The rear panel of a 4000 A circuit breaker needs an upright at the left of its middle pole, seen from behind, 300 a year. Measured up from the sill's top face and left from the pole's axis, it stands between the sill and a head rail 436 higher, both 45 deep and flush with the panel's front. Three stainless ties, 6 thick and 46 high, end against it 63 from the axis, at heights of 23, 218 and 413; they keep any magnetic ring from closing round one terminal. The pole's moulded base lies flat on the ties' front and reaches 69 from the axis. A barrier between the poles is held by an M12 bolt 87 from the axis, 422 up. The next pole's upright begins at 115. Racking the breaker in loads this one with up to 830 N, front to back, at worst at mid-height.

The upright is a beam 436 long, loaded across the panel, and its front has to lie flush with the ties. A flat bar of 50 x 6 would be flush, but 830 N at the middle gives 90 N m, and 90,000 / 300 mm³ = 300 MPa is past the yield of mild steel. An angle with a 29 mm leg standing out to the rear brings that down to about 49 MPa.

So I saw 436 of 50 x 50 x 6 angle in S235 and cut one leg down to 35, since 50 x 35 x 6 isn't a stock size. Left whole, that leg would stand 5 out behind the sill. The ties are stainless, so this piece may be magnetic. The 50 leg fills the space from the ties' ends at 63 to 113, which leaves 2 to the next upright. The only other machining is one 13.5 hole for the barrier's bolt, 26 from the heel and 14 from the top end. It lies where the bending is small. Everything else is welded.

The part in build123d (millimetres):

```python
"""Left centre upright, from the middle of its heel, level with the ties' rear face; y points to the panel's front.
It is drawn upside down: half a turn about y stands it as in the panel. PANEL_Z and BARRIER_BOLT_Z are heights above the floor."""

from build123d import *

BAY = 113  # from a pole's middle to the back of its ribs
FRAME_T = 6
UPRIGHT_W, RIB_H = 50, 35
PANEL_Z, TIE_PITCH, TIE_H = 345, 195, 46
PANEL_H = 2 * TIE_PITCH + TIE_H
BARRIER_BOLT_X, BARRIER_BOLT_Z = 87, 549
CLEAR = {4: 4.5, 5: 5.5, 6: 6.6, 8: 9, 10: 11, 12: 13.5}  # clearance holes
FRONT = (0, 1, 0)
ON_BASE = (Align.CENTER, Align.CENTER, Align.MIN)


def facing(at, way):
    """A place whose z axis points that way."""
    way = Vector(way).normalized()
    across = Vector(0, 1, 0) if abs(way.X) > 0.9 else Vector(1, 0, 0)
    return Plane(at, x_dir=across - way * across.dot(way), z_dir=way).location


def profile(plane, corners, eyes=(), holes=(), blends=()):
    """A flat outline, with round eyes (u, v, diameter) added and holes cut; blends (u, v, radius) round the corners that the eyes leave."""
    with BuildSketch(plane) as sketch:
        Polygon(*[c[:2] for c in corners], align=None)
        for u, v, radius in (c for c in corners if len(c) == 3):
            fillet(sketch.vertices().sort_by_distance((u, v, 0))[0], radius)
        for rounds, mode in ((eyes, Mode.ADD), (holes, Mode.SUBTRACT)):
            for u, v, d in rounds:
                with Locations((u, v)):
                    Circle(d / 2, mode=mode)
        for u, v, radius in blends:
            fillet(sketch.vertices().sort_by_distance((u, v, 0))[0], radius)
    return sketch.sketch


def drill(places, way, d, depth):
    with Locations(*[facing(at, way) for at in places]):
        Cylinder(d / 2, depth, align=ON_BASE, mode=Mode.SUBTRACT)


holes = [(BARRIER_BOLT_X - BAY, PANEL_Z - BARRIER_BOLT_Z, CLEAR[12])]

tip = FRAME_T - RIB_H
with BuildPart() as angle:
    section = ((0, FRAME_T), (-UPRIGHT_W, FRAME_T), (-UPRIGHT_W, 0), (-FRAME_T, 0), (-FRAME_T, tip), (0, tip))
    extrude(profile(Plane.XY, section), PANEL_H / 2, both=True)
    for x, z, d in holes:
        drill([(x, 0, z)], FRONT, d, FRAME_T)

result = angle.part
```
